On a harvester, a 42 kg conveyor slides along two parallel rails 1,220 mm apart, and is pushed by a handle on one side. Separate shoes carry its weight. Two of these parts, 764 mm apart on the handle's side, keep it from twisting and jamming.

- Rail: 30 mm square aluminium tube; its centreline is the datum.
- The conveyor's flange runs 6 mm above the rail's top. It has 6.6 mm holes 24 mm outboard of the datum, 24 mm apart along the rail, slotted for 3 mm of sideways setting.
- Don't reach past 35 mm outboard.
- Carry no weight.
- Side force: up to 230 N each, with 200 N on the handle.
- Must slide without grease, in dust and water.
- 50 a year.

It must run dry on aluminium, so I choose acetal: it slides well and hardly swells in water. At 50 a year it is milled from two sides.

The shape is a channel that straddles the rail. Its slot is 30.4 mm wide, which leaves 0.4 mm of play. Over 764 mm between guides that lets the far side lag by 0.4 x 1,220 / 764 = 0.6 mm, too little to jam.

The web under the flange is 5 mm thick. That leaves 1 mm above the rail, so the guide never takes weight. The legs reach 16 mm down the rail's sides. With 44 mm of length, 230 N presses at only 0.3 MPa.

The outer leg is 18.8 mm thick because two 6.6 mm bolt holes run down through it; the inner one needs only 7.8 mm.

The part in build123d (millimetres):

```python
"""Rail guide, drawn upside down: Z points down from the flange's underside, 21 mm above the rail's centreline.

X runs along the rail, and Y points outboard from its centreline.
"""

from build123d import *

CLEAR = {3: 3.4, 4: 4.5, 5: 5.5, 6: 6.6, 8: 9, 10: 11}
TUBE = 30
RAIL_X = 610
SHOE_PLAY = 0.4
SHOE_X = (600, 644)
SHOE_BOLT_X = 634
RAIL_GUIDE_L, RAIL_GUIDE_H, RAIL_GUIDE_WEB, RAIL_GUIDE_X, RAIL_GUIDE_BOLTS = 44, 22, 5, (587, SHOE_X[1]), 24
UP = (Align.CENTER, Align.CENTER, Align.MIN)
CUT = Mode.SUBTRACT
ALONG_X = (0, 90, 0)


def cross_holes(places, diameter, along=ALONG_X, length=200):
    with Locations(*places):
        Cylinder(diameter / 2, length, rotation=along, mode=CUT)


with BuildPart() as part:
    with Locations((0, sum(RAIL_GUIDE_X) / 2 - RAIL_X)):
        Box(RAIL_GUIDE_L, RAIL_GUIDE_X[1] - RAIL_GUIDE_X[0], RAIL_GUIDE_H, align=UP)
    with Locations((0, 0, RAIL_GUIDE_WEB)):
        Box(RAIL_GUIDE_L, TUBE + SHOE_PLAY, RAIL_GUIDE_H, align=UP, mode=CUT)
    cross_holes([(d * RAIL_GUIDE_BOLTS / 2, SHOE_BOLT_X - RAIL_X) for d in (-1, 1)], CLEAR[6], (0, 0, 0))

result = part.part
```
